- Job: close the gear case of a toy's clockwork motor, and house its mainspring on the other side.
- Datum: X from the crankshaft, Y from the floor, Z along the shafts. The case's open face is at Z 0.2.
- Crankshaft journal at (0, 58.6): 5.1 mm at Z 11.4, widening 0.6° a side toward the case. A crank's thrust face runs at Z 11.6.
- Four 1.5 mm gear pins end at Z 1.9: (15.3, 61.6), (-9.4, 52.0), (-19.0, 49.2), (-26.6, 49.2). The gear on the second has a gate mark on its 5.4 mm hub.
- Four 4.1 mm case spigots, 1.3 mm long: (25.4, 50.3), (3.3, 71.5), (0.5, 45.5), (-32.0, 49.2).
- Spring core at (30.2, 64.5): about 7.2 mm, turning.
- Mainspring: 8 × 0.22 × 810 mm, 0.105 N m; its outer end is a hook. A lid with a 22.68 mm plug, 0.8 mm deep, closes over it.
- Greased, indoors. 100,000 a year.

One moulding can be plate, spring cup and bearing. Acetal suits it, because the journal runs directly in it.

- The plate is 1.3 mm thick and follows the case. Holes of 4.02 mm press onto the spigots, so no screws are needed.
- The cup is about 22.5 mm inside. The strip fills 810 × 0.22 = 178 mm² of some 360 mm² round the core. About half full gives a spring the most turns.
- A slot of about 1 mm, open at the top, lets the hook drop in and catch outside the wall. It pulls with 105/11.3 = 9 N.
- The mouth is bored to 22.6 mm, so the lid's plug presses in.
- The crankshaft sleeve reaches Z 11.4, leaving the crank 0.2 mm. Its bore tapers with the journal, so the play stays at 0.2 mm.
- Blind bosses shut the gear pins in.
- A ring groove 0.4 mm deep clears the gate mark.

Everything draws along Z.

The part in CadQuery (millimetres):

```python
"""Motor partition. Closes the gear case and carries the spring's cup."""

import math
import cadquery as cq

DRAFT = 1.0
PLAY = 0.25  # on the diameter of moulded running fits
CRUSH = 0.08


def polar(length, angle):
    return cq.Vector(length * math.cos(math.radians(angle)), length * math.sin(math.radians(angle)), 0)


CRANK_AT = cq.Vector(0, 58.6, 0)
DRIVE_MODULE = 0.8
MODULE = 0.5
MAIN_Z, CENTRE_PINION_Z, CENTRE_Z, CRANK_PINION_Z = 25, 13, 26, 13  # teeth, spring to crankshaft
CRANK_Z, THIRD_PINION_Z, THIRD_Z, ESCAPE_PINION_Z = 36, 10, 32, 8  # teeth, crankshaft to escape wheel
TRAIN_ANGLE, THIRD_ANGLE, ESCAPE_ANGLE = 11, 215, 196  # lines of centres
CENTRE_AT = CRANK_AT + polar(DRIVE_MODULE * (CENTRE_Z + CRANK_PINION_Z) / 2, TRAIN_ANGLE)
ARBOR_AT = CENTRE_AT + polar(DRIVE_MODULE * (MAIN_Z + CENTRE_PINION_Z) / 2, TRAIN_ANGLE)
THIRD_AT = CRANK_AT + polar(MODULE * (CRANK_Z + THIRD_PINION_Z) / 2, THIRD_ANGLE)
ESCAPE_AT = THIRD_AT + polar(MODULE * (THIRD_Z + ESCAPE_PINION_Z) / 2, ESCAPE_ANGLE)
ROCKER_REACH = 7.6
ROCKER_AT = ESCAPE_AT - cq.Vector(ROCKER_REACH, 0, 0)
CASE_BACK, CASE_WALL, CASE_SEAM, FLOAT = -11.4, 1.3, 0.2, 0.2  # FLOAT is the end play at each face
CASE_FRONT = CASE_SEAM + CASE_WALL
CHAMBERS = [(ARBOR_AT, 11.3), (CENTRE_AT, 11.7), (CRANK_AT, 9.85), (THIRD_AT, 8.9), (ESCAPE_AT - cq.Vector(3, 0, 0), 7.75)]
PILLARS = [cq.Vector(25.4, 50.3, 0), cq.Vector(3.3, 71.5, 0), cq.Vector(0.5, 45.5, 0)]
PILLAR_D = 6
PILLAR_SPIGOT_D = 4.1
REAR_PILLAR = ROCKER_AT - cq.Vector(5.4, 0, 0)
AXLE_D = 1.5
AXLE_L = 14
HUB_D = 3.6
AXLE_FROM, AXLE_CAP = -12.1, 1  # each is shut in between two blind bosses
GATE_HUB_D, GATE_RELIEF = 5.4, 0.4  # a wide hub carries each gear's gate, which runs over a groove
JOURNAL_D = 5.1
JOURNAL_PLAY = 0.2
CORE_D = 7
SPRING_SLOT = 1
SPRING_ANGLE = 10
CUP_R = 11.3
CUP_TOP = 10.7
LID_PLUG = 0.8


def lean(length, angle=DRAFT):
    """What a drafted face gains over that length."""
    return length * math.tan(math.radians(angle))


def turned(profile):
    """A body of revolution."""
    return cq.Workplane("XZ").polyline(profile).close().revolve(360, (0, 0, 0), (0, 1, 0))


def post(at, d, start, end, taper=0.8 * DRAFT):
    """A round post along Z that is d across at its end and grows toward its start."""
    length = abs(end - start)
    cone = cq.Solid.makeCone(d / 2 + lean(length, taper), d / 2, length, cq.Vector(at.x, at.y, start), cq.Vector(0, 0, end - start))
    return cq.Workplane(obj=cone)


def bore(at, d, mouth, floor, lead=0.3):
    """A hole along Z with a lead-in at its mouth."""
    way, depth = math.copysign(1, floor - mouth), abs(floor - mouth)
    profile = [(0, -lead), (d / 2 + 2 * lead, -lead), (d / 2, lead), (d / 2, depth), (0, depth)]
    return turned([(r, mouth + way * z) for r, z in profile]).translate(at)


def rib(x, y_from, y_to, thickness, root, tip, taper=0.6 * DRAFT):
    """A drafted wall along Y that stands on Z = root and is that thick at Z = tip."""
    length, grow = y_to - y_from, 2 * lean(abs(root - tip), taper)
    return (
        cq.Workplane("XY", origin=(x, (y_from + y_to) / 2, tip))
        .rect(thickness, length)
        .workplane(offset=root - tip)
        .rect(thickness + grow, length + grow)
        .loft(ruled=True)
    )


def gate_groove(at, face, way):
    """A ring sunk in a wall of the case, so that a gear bears only on the land round its pin."""
    inner, outer = HUB_D / 2 - 0.2, GATE_HUB_D / 2 + 0.3
    return turned([(inner - 0.1, face), (outer + 0.1, face), (outer, face + way * GATE_RELIEF), (inner, face + way * GATE_RELIEF)]).translate(at)


def case_plate(low, high):
    plate = cq.Workplane("XY")
    for at, radius in CHAMBERS:
        plate = plate.union(cq.Workplane("XY", origin=(at.x, at.y, low)).circle(radius + CASE_WALL).extrude(high - low))
    for at, to in zip([*PILLARS, REAR_PILLAR], ((CENTRE_AT + ARBOR_AT) * 0.5, (CENTRE_AT + CRANK_AT) * 0.5, (CRANK_AT + THIRD_AT) * 0.5, ROCKER_AT)):
        middle, along = (at + to) * 0.5, to - at
        plate = plate.union(
            cq.Workplane("XY", origin=(middle.x, middle.y, low))
            .slot2D(along.Length + PILLAR_D, PILLAR_D, math.degrees(math.atan2(along.y, along.x)))
            .extrude(high - low)
        )
    return plate


AXLES = [CENTRE_AT, THIRD_AT, ESCAPE_AT, ROCKER_AT]

spring_slot = (
    rib(SPRING_SLOT / 2, CUP_R - 1, CUP_R + 2, SPRING_SLOT, CUP_TOP + 1, CASE_FRONT)
    .rotate((0, 0, 0), (0, 0, 1), SPRING_ANGLE)
    .translate(ARBOR_AT)
)

partition = (
    case_plate(CASE_SEAM, CASE_FRONT)
    .union(post(ARBOR_AT, 2 * (CUP_R + CASE_WALL) - 0.3, CASE_FRONT, CUP_TOP, DRAFT))
    .union(post(CRANK_AT, JOURNAL_D + 3, CASE_FRONT, -CASE_BACK, DRAFT))
    .cut(post(ARBOR_AT, 2 * CUP_R - 0.3, CUP_TOP, CASE_FRONT, 0.7 * DRAFT))
    .cut(bore(ARBOR_AT, 2 * CUP_R, CUP_TOP, CUP_TOP - LID_PLUG, 0.1))
    .cut(spring_slot)
    .cut(post(CRANK_AT, JOURNAL_D + JOURNAL_PLAY, CASE_SEAM, -CASE_BACK, 0.6 * DRAFT))
    .cut(gate_groove(THIRD_AT, CASE_SEAM, 1))
)
for at in AXLES:
    partition = partition.union(post(at, HUB_D, CASE_FRONT, AXLE_FROM + AXLE_L + FLOAT + AXLE_CAP, DRAFT))
for at in AXLES:
    partition = partition.cut(bore(at, AXLE_D + 0.1, CASE_SEAM, AXLE_FROM + AXLE_L + FLOAT, 0.25))
holes = [(ARBOR_AT, CORE_D + 0.1 + PLAY), *((at, PILLAR_SPIGOT_D - CRUSH) for at in [*PILLARS, REAR_PILLAR])]
for at, d in holes:
    partition = partition.cut(bore(at, d, CASE_SEAM, CASE_FRONT, 0.15))

result = partition
```
